The tool of a robot is turned by a mitre gear inside the wrist. This part joins that gear to the tool flange and runs in the one bearing between them.

Measured along the axis from the gears' apex, the gear has a 12 mm bore and fastens from behind at 29.5 mm, with a 32 mm shim. It has four M5 threads on a 21 mm circle and two slots for 5 mm dowels on 22 mm. The bearing, 35 x 60 x 10 mm, lies from 56 to 66 mm; its inner ring is to be clamped by the flange, whose 35.04 mm socket reaches 3.2 mm beyond the ring. The flange brings four long M5 screws and four 6 mm dowel holes on the same 21 mm circle.

Peak torque is 70 N m, with 3.1 kN across the gear teeth at 23 mm. One goes into each of 300 robots a year.

One set of long screws can hold everything: from the flange, through this spindle, into the gear. So it has four plain 5.5 mm holes and no threads.

The body is 32 mm thick, the size of the shim, and leaves 2.75 mm outside the screw holes. Tooth force bends it by 3.1 kN x 29 mm = 90 N m at the collar, about 31 MPa. It is turned from 42CrMo4, drilled, and ground on the bearing seat.

A 42 x 4 mm collar stops the inner ring at 56 mm. The 35.01 mm journal runs on to 69 mm and centres the flange, ending 0.2 mm short of its floor so that the flange clamps the ring. An 11.98 mm spigot centres the gear.

Dowels carry the torque. The two in the gear take 3.2 kN each, 106 MPa on their holes; the four in the flange take 1.7 kN each. All their holes are tight here, so the pins stay in this piece.

The model, in CadQuery:

```python
"""J6 spindle."""

import math
import cadquery as cq

LEAD = 0.5  # lead-in chamfer of bores and spigots
TIGHT = 0.02
SNUG = 0.01
PIN_PLAY = 0.02
CLEAR = {3: 3.4, 4: 4.5, 5: 5.5, 6: 6.6, 8: 9, 10: 11, 12: 13.5, 16: 18, 20: 22}
DRILL_POINT = 140

MITRE_FRONT = 20.5
MITRE_SEAT = 29.5
MITRE_BORE = 12
J6_BEARING_BORE, J6_BEARING_WIDTH = 35, 10
J6_SEAL_BORE = 42
AXLE_PCD = 21
AXLE_PIN = 6
MITRE_PIN = 5
MITRE_PIN_DEPTH = 6
J6_BEARING_X = 66


def spun(points):
    """A section of (radius, z) revolved about z."""
    return cq.Workplane("XZ").polyline(points).close().revolve(360, (0, 0, 0), (0, 1, 0))


def reamed(top, floor, d, pcd, count, first):
    """What reamed holes on a bolt circle take away, with the deeper pilot holes that are drilled first."""
    way = math.copysign(1, floor - top)
    pilot = round(d - 0.2, 1)
    deep = floor + way
    tip = deep + way * pilot / 2 / math.tan(math.radians(DRILL_POINT / 2))
    hole = spun([(0, top), (d / 2, top), (d / 2, floor), (pilot / 2, floor), (pilot / 2, deep), (0, tip)])
    return cq.Workplane("XY").polarArray(pcd / 2, first, 360, count).eachpoint(hole.val())


J6_JOINT_X = J6_BEARING_X + 3
SPINDLE_PIN_DEPTH = 9

start = MITRE_FRONT + 0.5
shoulder = J6_BEARING_X - J6_BEARING_WIDTH
spigot_r = (MITRE_BORE - PIN_PLAY) / 2
body_r = 32 / 2
seal_r = J6_SEAL_BORE / 2
bearing_r = (J6_BEARING_BORE + SNUG) / 2

spindle = spun([
    (0, start),
    (spigot_r, start),
    (spigot_r, MITRE_SEAT),
    (body_r, MITRE_SEAT),
    (body_r, 52),
    (seal_r, 52),
    (seal_r, shoulder),
    (bearing_r, shoulder),
    (bearing_r, J6_JOINT_X),
    (0, J6_JOINT_X),
])

# a chamfer on every square outside corner
rims = [edge for face in spindle.faces("|Z").vals() for edge in face.outerWire().Edges()]
spindle = spindle.newObject(rims).chamfer(LEAD)

# screw holes
spindle = (
    spindle.copyWorkplane(cq.Workplane("XY", origin=(0, 0, J6_JOINT_X)))
    .polarArray(AXLE_PCD / 2, 0, 360, 4)
    .hole(CLEAR[5])
)

# flange dowels
spindle = spindle.cut(reamed(J6_JOINT_X, J6_JOINT_X - SPINDLE_PIN_DEPTH, AXLE_PIN - TIGHT, AXLE_PCD, 4, 45))

# gear dowels
spindle = spindle.cut(reamed(MITRE_SEAT, MITRE_SEAT + MITRE_PIN_DEPTH, MITRE_PIN - TIGHT, AXLE_PCD + 1, 2, 135))

result = spindle
```
